Grippers bolt to this last piece of a 10 kg robot arm, on an ISO 9409-1-31.5-7-M5 face that lies 13 mm in front of the last reducer's output. The output is a 54 mm disc with six M3 threads on a 47 mm circle and a 3 mm pin hole on the same circle, midway between two of them; behind its face, the reducer's fixed front ends at 4 mm, and a fixed ring, 73.5 mm inside and 77.5 outside, ends at 1.5 mm. The axis peaks at 30 N m, a 2 mm zeroing feeler must find a mark at 40 mm radius, 1.5 to 6 mm in front of the output face, coolant splashes the joint, and 300 are made a year.

The standard fixes the tool side: a 40 mm pilot, a 20 mm bore, seven M5 threads and a 5 mm pin hole on a 31.5 mm circle. Only 1.75 mm of metal is left outside each thread, and tools are changed often, so I choose 42CrMo4 and not aluminium. It is turned, then drilled and milled, and blackened.

A 54 mm recess centres it on the output. Six M3 screws at 2.7 kN each hold 6 × 2,700 × 0.15 × 0.0235 = 57 N m by friction, against 30. The 3 mm pin only sets the angle. The screw heads sink 3.2 mm into the disc, so nothing stands above it.

The disc is 80 mm across and runs 0.5 mm in front of the fixed ring. Behind it a 62 mm collar reaches inside the ring, so that splashes must turn a corner. A notch 2.9 mm wide and 1 mm deep in the rim is the feeler's mark.

CAD program (CadQuery, mm):

```python
"""Tool flange. z counts from the wrist centre toward the tool; the reducer's output face is z = 77."""

import cadquery as cq

HAND = 90  # wrist centre to the flange face
PITCH = {5: 0.8}
CLEAR = {3: 3.4}
A6_SEAT = 60
A6_OUT_D, A6_OUT_CIRCLE, A6_OUT_SCREWS = 54, 47, 6
A6_OUT = A6_SEAT + 17
OUTPUT_PIN = 3
DISC_COLLAR = (62, 73.5)
DISC_D, DISC_X, DISC_T, TOOL_PILOT, TOOL_BORE, TOOL_CIRCLE = 80, 76, 7, 40, 20, 31.5  # ISO 9409-1-31.5-7-M5
DISC_TOP = DISC_X + DISC_T
DISC_SEAT = DISC_TOP - 3.2
EDGE = 0.5

disc_face = cq.Workplane("XY", origin=(0, 0, DISC_TOP))
tool_face = cq.Workplane("XY", origin=(0, 0, HAND))

# The half section of a round piece about z, with both ends chamfered
part = (
    cq.Workplane("XZ")
    .polyline([
        (DISC_COLLAR[0] / 2, DISC_COLLAR[1]),
        (DISC_COLLAR[0] / 2, DISC_X),
        (DISC_D / 2, DISC_X),
        (DISC_D / 2, DISC_TOP),
        (TOOL_PILOT / 2, DISC_TOP),
        (TOOL_PILOT / 2, HAND),
        (TOOL_BORE / 2, HAND),
        (TOOL_BORE / 2, A6_OUT),
        (A6_OUT_D / 2, A6_OUT),
        (A6_OUT_D / 2, DISC_COLLAR[1]),
    ])
    .close()
    .revolve(360, (0, 0), (0, 1))
    .faces("<Z or >Z")
    .edges()
    .chamfer(EDGE)
)

# A6 output pin
part = part.copyWorkplane(disc_face).pushPoints([(A6_OUT_CIRCLE / 2, 0)]).hole(OUTPUT_PIN, DISC_T)

# Zeroing notch
part = (
    part.copyWorkplane(disc_face)
    .pushPoints([(0, -DISC_D / 2 - 1.5)])
    .slot2D(5, 3.2, 90)
    .cutBlind(DISC_X + 2.5 - DISC_TOP)
)

# Screws and screw heads
part = (
    part.copyWorkplane(disc_face)
    .polarArray(A6_OUT_CIRCLE / 2, 180 / A6_OUT_SCREWS, 360, A6_OUT_SCREWS)
    .cboreHole(CLEAR[3], 6, DISC_TOP - DISC_SEAT, DISC_T)
)

# Tool
for d, depth in [(5 - PITCH[5], 8 + 2 * PITCH[5]), (5, 8)]:
    part = part.copyWorkplane(tool_face).polarArray(TOOL_CIRCLE / 2, 135, 270, 7).hole(d, depth)

# Tool pin
for d, depth in [(5 - 0.2, 6 + 1), (5, 6)]:
    part = part.copyWorkplane(tool_face).pushPoints([(0, TOOL_CIRCLE / 2)]).hole(d, depth)

result = part
```
